- Holds the outer end of the pin on which a pallet truck's load rollers swing, inside the fork's wheel housing.
- Datum: x from the truck's steering axis toward the tips, y from its centreline, heights from the floor.
- Pin: 20 mm, across the fork, at x 1,360 and height 31. It comes in from the inner side and must neither turn nor slide out. It ends at y 273 with a 1 mm chamfer. A groove for a set screw runs round it at y 264, 7 mm wide and 17 mm across at its root.
- Housing: a folded 6 mm channel. Its outer leg has its inner face at y 274, starts at height 8, and is flat up to 71, where the bend begins. It runs from x 1,283 to 1,514; there a solid fork tip is welded on.
- The swinging arms reach out to y 250 and their hub to 251.8, where a 2 mm shim on the pin runs against this part.
- Load: about 12 kN, mostly along the fork, at every lift.
- Two a truck, 150 trucks a year. Wet floors.

A 6 mm leg alone would take the pin's 12 kN at 100 MPa of bearing pressure, in a bore that has to last. In a 20 mm bar the pin bears over 11 mm, since its groove takes 7 mm and its short, chamfered end 2 mm. That brings the pressure down to 12,000/(20 x 11) = 55 MPa, and the bar still stays 4 mm clear of the swinging arms.

I make it a long bar, not a round boss. It runs from x 1,289 to the fork tip at 1,514, so the pull spreads along the leg and goes straight into the tip. It is laser-cut from S355 plate and welded in. From height 14 to 70 it lies on the flat part of the leg, just under the bend. The two front corners are rounded to 8 mm.

The 20 mm bore is finished after welding, in line with the pin's other seat. An M6 hole from below meets it at mid-thickness, for a set screw that locks the pin. There are 7 mm of steel for its thread, and a key reaches it from under the fork.

CAD program (build123d, mm):

```python
"""Outer boss."""

import math
from build123d import *

Y = Vector(0, 1, 0)
Z = Vector(0, 0, 1)
ROCKER_PIVOT = (1360, 31)
PIN_D = 20
SET_GROOVE = (7, PIN_D - 3)
FORK_W = 165
FORK_Y = 280
FORK_T = 6
FORK_INNER = FORK_Y - FORK_W
HOUSING_X = (1283, 1514)
BOSS_X, BOSS_Z, BOSS_TS = 1289, (14, 70), (6, 20)  # inner and outer
BOSS_YS = (FORK_INNER + FORK_T + BOSS_TS[0], FORK_Y - FORK_T - BOSS_TS[1])


def sin(degrees):
    return math.sin(math.radians(degrees))


def tan(degrees):
    return math.tan(math.radians(degrees))


def level(z):
    """The plane (x, y) at height z."""
    return Plane.XY.offset(z)


def along(y):
    """The plane (x, z) at y."""
    return Plane.XZ.offset(-y)


def at(point, way=Z, x=None):
    """A place whose z axis points that way."""
    return Location(Plane(Vector(point), x_dir=x, z_dir=way))


def pivot(point, y):
    return Vector(point[0], y, point[1])


def path(points, radii, closed=False):
    """Straight edges through the points, with round corners."""
    corners = []
    for k, (p, r) in enumerate(zip(points, radii)):
        if r:
            back, on = (points[k - 1] - p).normalized(), (points[(k + 1) % len(points)] - p).normalized()
            half = back.get_angle(on) / 2
            corners.append((p + back * (r / tan(half)), p + (back + on).normalized() * (r / sin(half) - r), p + on * (r / tan(half))))
        else:
            corners.append((p,))
    edges = []
    for k, corner in enumerate(corners):
        if len(corner) == 3:
            edges.append(Edge.make_three_point_arc(*corner))
        if closed or k + 1 < len(corners):
            edges.append(Edge.make_line(corner[-1], corners[(k + 1) % len(corners)][0]))
    return edges


def outline(points, plane=Plane.XY):
    """A sketch through corners (u, v) or (u, v, radius)."""
    return Face(Wire(path([plane.from_local_coords(p[:2]) for p in points], [p[2] if len(p) > 2 else 0 for p in points], True)))


def holes(places, diameter, depth, start=0):
    """Holes from places whose z axis points out of the work."""
    add([place * Solid.make_cylinder(diameter / 2, depth - start, level(-depth)) for place in places], mode=Mode.SUBTRACT)


ROCKER_GROOVE = (FORK_W - FORK_T - BOSS_TS[1] / 2, *SET_GROOVE)
ROCKER_SCREW = at(pivot((ROCKER_PIVOT[0], ROCKER_PIVOT[1] - ROCKER_GROOVE[2] / 2 - 8), FORK_INNER + ROCKER_GROOVE[0]), -Z)


def boss_bar(y, thickness):
    """A bar inside a leg of the wheel housing, which seats the rocker's pin and spreads its load along the leg and into the fork tip."""
    (low, high), back = BOSS_Z, HOUSING_X[1]
    with BuildPart() as bar:
        extrude(outline([(BOSS_X, low, 8), (back, low), (back, high), (BOSS_X, high, 8)], along(y)), thickness, Y)
        holes([at(pivot(ROCKER_PIVOT, y + thickness), Y)], PIN_D, thickness)
    return bar.part


with BuildPart() as boss:
    add(boss_bar(BOSS_YS[1], BOSS_TS[1]))
    holes([ROCKER_SCREW], 6, PIN_D / 2, -1)

result = boss.part
```
